Stray field from a motor's magnets must be kept from an angle sensor a few millimetres behind it, in 1,500 joints a year. The shield lies flat in a 66 mm pocket under four standoffs, whose M2.5 studs are 3 mm long, stand on a 53 mm circle from 45 degrees and need 2.5 mm of thread beyond it. On the axis an 8 mm carrier turns with the sensor's own magnet, whose field has to stay undisturbed; on the +x side a plug's pins, 3.2 by 15.9 mm over all and centred at x 25, y −1.3, and capacitors over x 13.5 to 20.1, y ±14.4, pass through its plane.

Soft steel catches the stray field, and a flat part with one outline is quickest by laser. I use DC01, deburred and zinc plated.

The studs limit the thickness. Sheet of 0.46 mm leaves 2.54 mm of their thread. The disc is 61 mm across and lies loose in its pocket, since the four 2.7 mm holes locate it.

The centre hole is 14 mm, so the steel keeps 3 mm away from the carrier and draws little of the sensor magnet's field.

One notch serves both plug and capacitors. It begins at x 13, is 30 mm wide and runs out through the rim. That gives up shielding on one side, but 6 mm of steel stays between notch and centre hole, and the ring round the sensor is closed.

The model, in FreeCAD:

```python
"""Magnetic shield. Soft steel between motor and encoder"""

import FreeCAD as App
import Part
from FreeCAD import Vector
from math import copysign, cos, radians, sin

M25_CLEAR = 2.7
SHIELD_D, SHIELD_T, SHIELD_BORE = 61, 0.46, 14
SHIELD_NOTCH_X, SHIELD_NOTCH_W = 13, 30  # clears the phase plug and the bulk capacitors
BOARD_PCD = 53
BOARD_SCREWS = 4
BOARD_SCREW_TURN = 45
NOTCH_R = 1


def polar(r, angle):
    return r * cos(radians(angle)), r * sin(radians(angle))


def spaced(count, first=0):
    """Angles evenly spaced round the axis."""
    return [first + k * 360 / count for k in range(count)]


BOARD_ANGLES = spaced(BOARD_SCREWS, BOARD_SCREW_TURN)


def circle_of(pcd, angles, z):
    return [Vector(*polar(pcd / 2, angle), z) for angle in angles]


def rim_notch(x, width):
    """The cutter of a notch in the shield, from x out through the nearer rim."""
    middle = x + copysign(width / 2, x)
    block = Part.makeBox(width, width, SHIELD_T, Vector(middle - width / 2, -width / 2, 0))
    corners = [e for e in block.Edges if abs(e.BoundBox.ZLength - SHIELD_T) < 0.01]
    return block.makeFillet(NOTCH_R, corners)


shield = Part.makeCylinder(SHIELD_D / 2, SHIELD_T)
shield = shield.cut(Part.makeCylinder(SHIELD_BORE / 2, SHIELD_T))
for point in circle_of(BOARD_PCD, BOARD_ANGLES, 0):
    shield = shield.cut(Part.makeCylinder(M25_CLEAR / 2, SHIELD_T, point))
shield = shield.cut(rim_notch(SHIELD_NOTCH_X, SHIELD_NOTCH_W))

result = shield.removeSplitter()
Part.show(result)
```
